- Lower half of the housing at a drone's tail; it also carries the power board.
- Datum: the middle of the end beam's top face, x toward the tail, z up.
- Beam: x = ±12.7, underside at z = -50.8, with M4 threads from below at y = ±55. Leg sockets occupy its underside from y = ±76 outward. The arms' hinges stand at its ends, from y = ±126 outward, and reach back to x = 13.5.
- Upper cover: meets this part on a plane through z = -1 that falls 15° toward the tail. The joint's corners are at (114, ±42), (68, ±138) and (20, ±151). The cover's bosses take 2.9 mm tapping screws from below; they end at (86, ±36, -28) and (44, ±108, -16).
- Board: 56 x 140 mm, centred at (46, 0), underside at z = -42, with holes 4.5 mm in from its edges. It is 1.6 mm thick. Plugs are pushed onto it with up to 100 N; the biggest sit at (41, ±46) and (41, ±61).
- Outdoors: sun, spray, hose-down, stones.
- Needed: 2,000 a year.

This is a thin, faceted shell with posts and screw seats on both sides, so I mould it in PC-ABS, which is tough against stones. The grade must be UV-stabilised, as the sun makes plain PC-ABS brittle. The mould parts along the sloping joint, and every feature draws square to the floor.

- Walls are 2.5 mm, and 2 mm round the screw wells. The floor lies against the beam's underside, held by two M4 screws at y = ±55. Its front edge is cut back to x = 14.8 where the leg sockets sit, and to x = 22.8 beyond y = ±122, clear of the arms' hinges.
- Four posts, 6.4 mm thick at the foot and 8.8 mm high, lift the board to z = -42. Even if one post takes the whole 100 N, that is 100 / 24.3 mm² = 4.1 MPa at its drafted top.
- Two ribs, 1.6 x 30 mm at the foot and centred at (41, ±53.5), stand as high as the posts. They run straight under the big plugs, between their pins, whose 6 mm holes lie 5.5 mm to either side. On the posts alone, 100 N on a plug at y = ±46, 19.5 mm inside a 131 mm span, would load the board with 1660 N mm, bend it by about 3 mm and strain it by 0.3%, which can crack solder joints and ceramic capacitors. Over a rib, at most 50 N x 5.5 mm = 275 N mm is left, and that lies under the plug's own stiff socket. Even on 10 mm of a rib's 1.26 mm top, 100 N is 8 MPa. The ribs can't hold the board down, though: 100 N that pulls a plug off would bend it upward as far as on the posts alone. So one hand must hold the plug's socket down while the other pulls; I put this in the repair instructions. I ask the board's designer to keep its underside free of parts along the ribs.
- The floor is weak, as it hangs from the two screws at x = 0 alone; the cover is held only by this part and takes no load to the beam. 100 N at x = 41 bends it there with 4100 N mm; the half round one screw, 66 x 2.5 mm or 69 mm³, sees 59 MPa, about where PC-ABS yields. So a hand or a block must back the floor under each plug as it is pushed on; I put this in the assembly and repair instructions.
- The cover's screws sit in 9.6 mm wells that rise from below to the bosses. Short screws then reach, and their heads are shielded.
- The facets run down from the joint's corners, so the two halves read as one body. The edges are rounded by 5 mm.

CAD program (build123d, mm):

```python
"""Rear tray."""

from functools import cache
from build123d import *

SIDES = (-1, 1)
RAIL_H = 50.8
BEAM_SCREWS = (-12, 12)
TRAY_SCREWS = (-55, 55)
COVER_WALL = 2.5
COVER_EDGE = 5
RIM_SLOPE = 15
RIM_Z = {-1: 7, 1: -1}
TRAY_Z = -RAIL_H - COVER_WALL
TRAY_FACETS = {
    -1: [[(-136, 43), (-108, -47)], [(-100, TRAY_Z), (0, TRAY_Z)], [(60, -50), (60, 50)], [(-136, 70), (60, 70)],
         [(-136, 46, 43), (-88, 140, 30), (-72, 134, -33)], [(-88, 140, 30), (-26, 152, 13), (-72, 134, -33)], [(-72, 134, -33), (-20, 144, -36), (-60, 104, -53)]],
    1: [[(114, -32), (100, -53)], [(100, TRAY_Z), (0, TRAY_Z)], [(-60, -50), (-60, 20)], [(114, 30), (-60, 30)],
        [(114, 42, -32), (68, 138, -19), (56, 128, -53)], [(68, 138, -19), (20, 151, -6), (56, 128, -53)]]}
COVER_SCREWS = {-1: [(-88, s * 62, 27) for s in SIDES] + [(-50, s * 116, 17) for s in SIDES], 1: [(86, s * 36, -28) for s in SIDES] + [(44, s * 108, -16) for s in SIDES]}
BOARDS = {"hub": (-1, (-46, -46), (52, 104)), "payload": (-1, (-46, 58), (52, 68)), "power": (1, (46, 0), (56, 140))}
BOARD_Z, BOARD_EDGE = -42, 4.5
PLUG_RIBS = [(41, s * 53.5) for s in SIDES]  # each under two big plugs of the power board, between their pins
NOSE_X = -102
NOSE_TOP = -12
GIMBAL_SCREWS = [(-76, -16), (-76, 16)]
TERRAIN_SCREWS = [(-62, 0), (-12, 0)]
RADAR_LEAD, BELLY_LEADS = (-108, 0), [(-79, 0), (-37, 15)]  # holes in the front tray, not in this one
CLEAR = {3: 3.4, 4: 4.5, 5: 5.5, 6: 6.6}  # clearance holes, ISO 273
CUT = Mode.SUBTRACT


def board_holes(name):
    w, h = BOARDS[name][2]
    return [(i * (w / 2 - BOARD_EDGE), k * (h / 2 - BOARD_EDGE)) for i in SIDES for k in SIDES]


def poly(corners, r=0):
    turn = sum(a[0] * b[1] - a[1] * b[0] for a, b in zip(corners, corners[1:] + corners[:1]))
    with BuildSketch() as sketch:
        Polygon(*(corners if turn > 0 else corners[::-1]), align=None)
        if r:
            fillet(sketch.vertices(), r)
    return sketch.sketch


def both(half):
    """An outline that is symmetric about x, from its upper half."""
    return half + [(x, -y) for x, y in half[::-1]]


def rect(w, h, r=0, at=((0, 0),)):
    with BuildSketch() as sketch:
        with Locations(*at):
            RectangleRounded(w, h, r) if r else Rectangle(w, h)
    return sketch.sketch


def span(x0, x1, y0, y1, r=0):
    return rect(abs(x1 - x0), abs(y1 - y0), r, [((x0 + x1) / 2, (y0 + y1) / 2)])


def disc(d, at=((0, 0),)):
    with BuildSketch() as sketch:
        with Locations(*at):
            Circle(d / 2)
    return sketch.sketch


def pad(sketch, z0, z1, draft=0, on=Plane.XY, mode=Mode.ADD):
    """Extrudes a sketch from z0 to z1 of a plane; with draft it narrows toward z1."""
    faces = [on.offset(z0) * (face if z1 > z0 else -face) for face in sketch.faces()]
    return extrude(faces, abs(z1 - z0), taper=draft, mode=mode)


def faceted(facets, edge, inset=0):
    """A block, symmetric about y = 0, cut by facets and with rounded edges. With inset: the room inside a wall."""
    facets = [f if len(f) == 3 else [(f[0][0], 0, f[0][1]), (f[1][0], 0, f[1][1]), (f[1][0], 1, f[1][1])] for f in facets]
    middle = sum((Vector(x, 0, z) for f in facets for x, _, z in f), Vector()) / (3 * len(facets))
    with BuildPart() as block:
        Box(2000, 2000, 2000)
        for facet in facets:
            for side in SIDES if facet[0][1] else (1,):
                a, b, c = (Vector(x, side * y, z) for x, y, z in facet)
                normal = (b - a).cross(c - a)
                split(bisect_by=Plane(a, z_dir=normal * normal.dot(a - middle)).offset(-edge), keep=Keep.BOTTOM)
        offset(amount=edge - inset, kind=Kind.ARC)
    return block.part


def rim(end):
    """The plane on which a cover meets its tray."""
    return Plane(Location((0, 0, RIM_Z[end]), (0, RIM_SLOPE, 0)))


@cache
def tray_skin(end, inset=0):
    with BuildPart() as skin:
        add(faceted(TRAY_FACETS[end], COVER_EDGE, inset))
        if end < 0:  # the front tray's recess for a radar, not in this one
            pad(span(-170, NOSE_X + 12 + inset, -40 - inset, 40 + inset), -60, NOSE_TOP + 3 + inset, 10, mode=CUT)
        for x, y, z in COVER_SCREWS[end]:
            pad(disc(9.6 + 1.6 * inset, [(x, y)]), -60, z - COVER_WALL + inset, 0.6, mode=CUT)
    return skin.part


end = 1

posts = [(middle[0] + x, middle[1] + y) for name, (e, middle, _) in BOARDS.items() if e == end for x, y in board_holes(name)]
with BuildPart() as shell:
    add(tray_skin(end))
    add(tray_skin(end, COVER_WALL), mode=CUT)
    split(bisect_by=rim(end), keep=Keep.BOTTOM)
    pad(poly(both([(-end * 100, 200), (end * 24, 200), (end * 24, 122), (end * 16, 114), (end * 16, 72), (-end * 11, 68)])), 60, -60, 0.6, mode=CUT)
    for x, y, z in COVER_SCREWS[end]:
        pad(disc(3.2, [(x, y)]), z - COVER_WALL, z, mode=CUT)
    pad(disc(6.4, posts), -RAIL_H - 1, BOARD_Z, 1)
    if end > 0:
        pad(rect(1.6, 30, at=PLUG_RIBS), -RAIL_H - 1, BOARD_Z, 1)
    pad(disc(2.4, posts), BOARD_Z, -RAIL_H, mode=CUT)
    pad(disc(CLEAR[4], [(0, y) for y in TRAY_SCREWS + (BEAM_SCREWS if end < 0 else ())]), TRAY_Z, -RAIL_H, mode=CUT)
    if end < 0:
        pad(disc(12, [RADAR_LEAD, *BELLY_LEADS]), 0, -60, mode=CUT)
        pad(disc(7, GIMBAL_SCREWS + TERRAIN_SCREWS), TRAY_Z, -RAIL_H, mode=CUT)

result = shell.part
```
